Please design the seal for the lid of a small electrical junction box on a painting robot. It has to keep paint mist and solvent splashes off the connections.

Taking the centre of the lid's flat underside as datum, the box's rim is a rectangle of 90 x 100 mm outside, with walls 1.5 mm thick. With the lid screwed down, 1.2 mm remains between rim and lid. The lid has a skirt on each of the two sides that stand 90 mm apart, and one screw through each skirt. The skirts lie against the box's walls and are folded with an inner bend radius of 1.5 mm, so the underside is flat only to 43.5 mm either side of the centre, and along the skirts the 1.2 mm narrows to nothing across the rim. The seal should stay with the lid when it is taken off. Leads fill the middle of the box. We need six a year.

The seal has to fill a 1.2 mm gap under a thin rim and survive paint mist. NBR sheet of 1.5 mm does this: the rim presses 0.3 mm into it, a squeeze of 20 % under the flat of the lid, which two small screws can hold. Strong thinners such as acetone swell NBR, so splashes must be wiped off its edge.

The outside follows the box at 90 x 100 mm. With square edges it wouldn't fit the lid along the two skirts: its outer 1.5 mm lies in the bends, where the rim would squeeze it by about 40 % on average and pinch its edge. So both 100 mm edges are bevelled 1 x 1 mm on the lid's side, with a knife after cutting; that brings the squeeze to between 18 and 30 % over all but the outer 0.25 mm of the rim's width. There the gap closes, and the edge, now 0.5 mm thick, is still pinched. The band is 8 mm wide, although the rim covers only its outer 1.5 mm. The rest gives area for gluing to the lid and keeps the rubber from rolling inward under the edge. That leaves an opening of 74 x 84 mm for the leads, with 3 mm corner radii so that the band doesn't tear there.

At six a year a cutting die isn't worth making, so the frame is laser cut from flat sheet in one piece, with no joint to leak.

The model, in CadQuery:

```python
"""Junction gasket. z = 0 is the face toward the box's rim; the lid's underside lies at z = 1.5."""

import cadquery as cq

GASKET = 1.5
JUNCTION_BOX = (90, 100, 50)
LID_GASKET = 8
BEVEL = 1  # makes room for the bends of the lid's skirts, except at the very edge; cut with a knife

size = JUNCTION_BOX

opening = (
    cq.Workplane("XY")
    .rect(size[0] - 2 * LID_GASKET, size[1] - 2 * LID_GASKET)
    .extrude(GASKET)
    .edges("|Z")
    .fillet(3)
)

gasket = (
    cq.Workplane("XY")
    .rect(size[0], size[1])
    .extrude(GASKET)
    .faces(">Z")
    .edges("|Y")  # along the skirts, on the lid's side
    .chamfer(BEVEL)
    .cut(opening)
)

result = gasket
```
